- Outer skin of a laboratory shaker's control panel. Display, lamps and scale are read through it, and four keys are pressed through it.
- Datum: middle of the panel, on the key row; y runs up the slope.
- It lies on a dark foil on the console's flat face. The face is about 195 mm wide and ends at y = 23.5 above. Its lower edge is bowed, at y = -45.5 in the middle and -23.8 near the sides.
- The foil has open windows, and 0.5 mm slits round the keys.
- Each key lies over a 14 mm hole, with a 3.5 mm plunger behind it. It takes 2 to 4 N and moves 0.3 mm.
- A 6 mm knob shaft stands at x = 54, y = 0. An O-ring lies round it in an 8.5 mm seat below the foil.
- Spilt medium, detergent and 70% ethanol must stay out; 5 to 40 °C.
- 1,500 a year.

Every window and slit in the foil is a way in for liquid, so the film closes them all and has just one hole, for the knob's shaft. That hole is 6.8 mm wide: 0.4 mm clear of the shaft all round, yet small enough to cover the edge of the O-ring's seat.

Clear PET stands detergent and ethanol and bends many times without cracking. At 0.1 mm it follows the keys easily; twice the thickness would be eight times as stiff in bending. A key pressed 0.3 mm slopes the film over the 5.25 mm between plunger and hole's edge. That stretches it by (0.3 / 5.25)² / 2 = 0.16%, so it springs back.

The outline is 192 mm wide and 67 mm long at the middle. It stays 1 mm below the console's top edge and over 1 mm inside its sides, and its lower edge follows the bow. In the middle the film ends at y = -44.5, 1 mm short of the face's edge, and it keeps at least 0.7 mm all along the bow. Carried down to -45.5 it would have no margin: a slight error in placing or moulding would make it overhang, where wiping catches and lifts it. The dark foil needs the same outline, so its designer is asked to raise its lower edge by 1 mm in the middle, to -44.5 too. The film is laser cut flat and held by adhesive, so no frame or screw head collects dirt.

The model, in build123d:

```python
"""Panel film. The clear outer ply: one smooth skin over display, lamps, keys and scale."""

from build123d import *

FOIL_W = 192
FOIL_TOP = 22.5
FOIL_SIDE = -23
FOIL_LOW = -44.5  # 1 mm inside the edge of the console's face
FILM_T = 0.1
DIAL = (54, 0)
CUT = Mode.SUBTRACT


def foil_blank():
    half = FOIL_W / 2
    with BuildSketch() as blank:
        with BuildLine():
            Polyline((half, FOIL_SIDE), (half, FOIL_TOP), (-half, FOIL_TOP), (-half, FOIL_SIDE))
            ThreePointArc((-half, FOIL_SIDE), (0, FOIL_LOW), (half, FOIL_SIDE))
        make_face()
        with Locations(DIAL):
            Circle(3.4, mode=CUT)
    return blank.sketch


with BuildPart() as film:
    extrude(foil_blank(), FILM_T)

result = film.part
```
